- Job: carry a model crane's turning column and pass its hoses up the middle.
- Datum: slew axis, top of the base plate at z 0.
- Bushes: bore 17 mm from z 5.5 to 17.5; bore 20 mm from z 34 to 44. A thrust washer, 20.2 mm bore and 24.5 mm outside, ends at z 46.5.
- Column foot: 32 mm disc resting at z 49.5, centre hole 14 mm, four M2 screws at x ±6, y ±12.3.
- Drive gear: bore 16 mm, from z −0.9 to 5.3, with a 2 x 2 x 6 mm key. It goes on from below.
- Nine hoses of 2 mm, twisting ±200°, with a 0.7 mm thick lining at both ends.
- Loads: 5 N m overturning, 2.8 N m torque, up to 22 N weight.
- The spindle itself may not reach below z −4.
- Quantity: 100 a year.

Eight hoses round a ninth need a circle of at least 7.2 mm, and more to twist freely. A 12 mm bore leaves room for them inside the linings, and everything else is built round that bore.

Steel runs well in bronze and stays strong where the wall is thin: under the 1.2 mm deep keyway only 0.8 mm remains. Both journals and the gear's seat are turned in one chucking, so they share one axis. The journals are 0.07 mm under their bushes.

Diameters step down from the top: flange 32, then 20, 17 and 16 mm nominal, so the spindle drops into its bushes from above and the gear goes on from below. An M15 x 0.5 thread takes a nut that clamps the gear against the lower journal's shoulder. The fine pitch saves wall.

The 3 mm flange sits on the thrust washer. A 14 mm pilot centres the column, and four M2 threads hold it. Tipping about the flange's edge, 5 N m pulls the worst screw with about 107 N.

The part in CadQuery (millimetres):

```python
"""Spindle."""

import cadquery as cq

RUN = 0.04  # play of the gear's seat and of the pilot, off the spindle
LEAD = 0.3
GEAR_W = 5
GEAR_Z = 0.3
TOWER_H = 44
UPPER_JOURNAL = 20
LOWER_JOURNAL = 17
JOURNAL_PLAY = 0.07
BUSH_L = 10
THRUST_T = 2.5
FLANGE_D, FLANGE_T, FLANGE_Z = 32, 3, TOWER_H + THRUST_T
PILOT_D, PILOT_H, HOSE_BORE = 14, 1.5, 12
WHEEL_SEAT = 16
WHEEL_HUB_L = 1.2
NUT_THREAD = 15
NUT_T = 2.5
NUT_TOP = GEAR_Z - WHEEL_HUB_L
SPINDLE_END = NUT_TOP - NUT_T
KEY_W, KEY_L, KEY_DEPTH, KEY_Z = 2, 6, 1.2, 2.2
FOOT_SCREWS = [(x, y) for x in (-6, 6) for y in (-12.3, 12.3)]


def turned(*points):
    """The half section of a turned piece from (diameter, z); a third number chamfers that corner."""
    corners, half = [cq.Vector(p[0] / 2, p[1]) for p in points], []
    for k, p in enumerate(points):
        sides = (corners[k - 1], corners[(k + 1) % len(points)])
        half += [corners[k] + (side - corners[k]).normalized() * p[2] for side in sides] if len(p) > 2 else [corners[k]]
    return cq.Workplane("XZ").polyline([(p.x, p.y) for p in half]).close()


end, seat, top = SPINDLE_END, GEAR_Z + GEAR_W, FLANGE_Z + FLANGE_T
upper, lower, step, relief = UPPER_JOURNAL - JOURNAL_PLAY, LOWER_JOURNAL - JOURNAL_PLAY, TOWER_H - BUSH_L + 0.5, NUT_THREAD - 0.8

spindle = turned(
    (HOSE_BORE, end, LEAD), (NUT_THREAD, end, LEAD),
    (NUT_THREAD, NUT_TOP - 0.7), (relief, NUT_TOP - 0.7),
    (relief, NUT_TOP + 0.3), (WHEEL_SEAT - RUN, NUT_TOP + 0.3, LEAD),
    (WHEEL_SEAT - RUN, seat), (lower, seat),
    (lower, step), (upper, step, LEAD),
    (upper, FLANGE_Z), (FLANGE_D, FLANGE_Z, LEAD),
    (FLANGE_D, top), (PILOT_D - RUN, top),
    (PILOT_D - RUN, top + PILOT_H, LEAD), (HOSE_BORE, top + PILOT_H, LEAD),
).revolve(360, (0, 0, 0), (0, 1, 0))

keyway = (
    cq.Workplane("YZ", origin=(WHEEL_SEAT / 2 - KEY_DEPTH, 0, KEY_Z))
    .slot2D(KEY_L, KEY_W, 90)
    .extrude(2 * KEY_DEPTH)
)
screw_holes = (
    cq.Workplane("XY", origin=(0, 0, top))
    .pushPoints(FOOT_SCREWS)
    .circle(2 / 2)
    .extrude(-FLANGE_T)
)

result = spindle.cut(keyway).cut(screw_holes)
```
